- Closes the opening through which a robot vacuum looks down for stairs with infrared light of 940 nm.
- Datum: centre of the opening on the chassis' underside; x along the sensor, z up, in mm.
- Chassis floor: 2.5 thick, with two openings 7.4 × 7.2 at x ±4.6. A black wall 1.8 thick and 7 long stands between them, up to z 10.1.
- Two cored bosses for 2.2 screws end at x ±11.5, z 9.
- A circuit board lies on top of the window. A lamp hangs from it over one opening and a receiver over the other, each up to 4.4 across, reaching no lower than z 2.
- Room light must be held back, and the lamp's light must not cross inside the window.
- Grit, damp floors, wiping with a cloth.
- 180,000 a year, three for each robot.

The window must pass infrared, stop visible light and survive grit. Polycarbonate dyed to pass only infrared does this in one moulding from a polished tool.

Lamp and receiver each get their own cup, 7.2 × 7 mm, because a single pane would guide light from one to the other. The cups hang from a flange 1.2 mm thick. A slot of 2 × 7.2 mm in it lets the black wall rise to within 0.1 mm of the flange's top, so that only the narrow strips beside the slot join the two sides.

The cups' floors are 1.2 mm thick and end 0.5 mm inside the chassis' underside, out of reach of a sill. Their inside is 5 × 4.7 mm at the top, with 0.6° of draft.

The flange is 29 × 10.2 mm. It rests on the two bosses, and the board lies flat on it, so one pair of screws through 2.5 mm holes clamps both.

CAD program (CadQuery, mm):

```python
"""Cliff window. Two cups, dyed to pass only infrared; a black wall of the chassis stands between them.

Here z counts from the ground under the robot; the chassis' underside, the brief's datum, lies at FLOOR_Z = 15.
"""

import cadquery as cq

RIB_DRAFT = 0.6
PLAY = 0.2
SMALL = dict(d=2.2, head=4.2, high=1.8, pilot=1.7, clear=2.5, boss=4.8)
FLOOR_Z = 15
CLIFF_W, CLIFF_L, CLIFF_CUP_X, CLIFF_SCREW_X, CLIFF_Z, CLIFF_FLANGE = 7.2, 7, 4.6, 11.5, 24, 1.2
BAFFLE_T = 2 * CLIFF_CUP_X - CLIFF_W - PLAY


def slab(width, length, r):
    return cq.Sketch().rect(width, length).vertices().fillet(r)


def prism(sketch, x, z0, z1, draft=0):
    """The sketch carried from z0 to z1; with draft its sides lean in toward z1."""
    return cq.Workplane("XY", origin=(x, 0, z0)).placeSketch(sketch).extrude(z1 - z0, taper=draft)


cliff_flange = prism(slab(2 * CLIFF_SCREW_X + 6, CLIFF_L + 3.2, 3), 0, CLIFF_Z, CLIFF_Z + CLIFF_FLANGE)
cliff_cup = prism(slab(CLIFF_W, CLIFF_L, 1.5), CLIFF_CUP_X, CLIFF_Z, FLOOR_Z + 0.5, RIB_DRAFT)
cup_pocket = prism(
    slab(CLIFF_W - 2.2, CLIFF_L - 2.3, 1), CLIFF_CUP_X, CLIFF_Z + CLIFF_FLANGE, FLOOR_Z + 1.7, RIB_DRAFT
)

window = (
    cliff_flange
    .union(cliff_cup)
    .union(cliff_cup.mirror("YZ"))
    .cut(cup_pocket)
    .cut(cup_pocket.mirror("YZ"))
    .faces(">Z").workplane(origin=(0, 0, 0))
    .rect(BAFFLE_T + PLAY, CLIFF_L + PLAY)
    .cutBlind(-CLIFF_FLANGE)
    .pushPoints([(-CLIFF_SCREW_X, 0), (CLIFF_SCREW_X, 0)])
    .hole(SMALL["clear"], CLIFF_FLANGE)
)

result = window
```
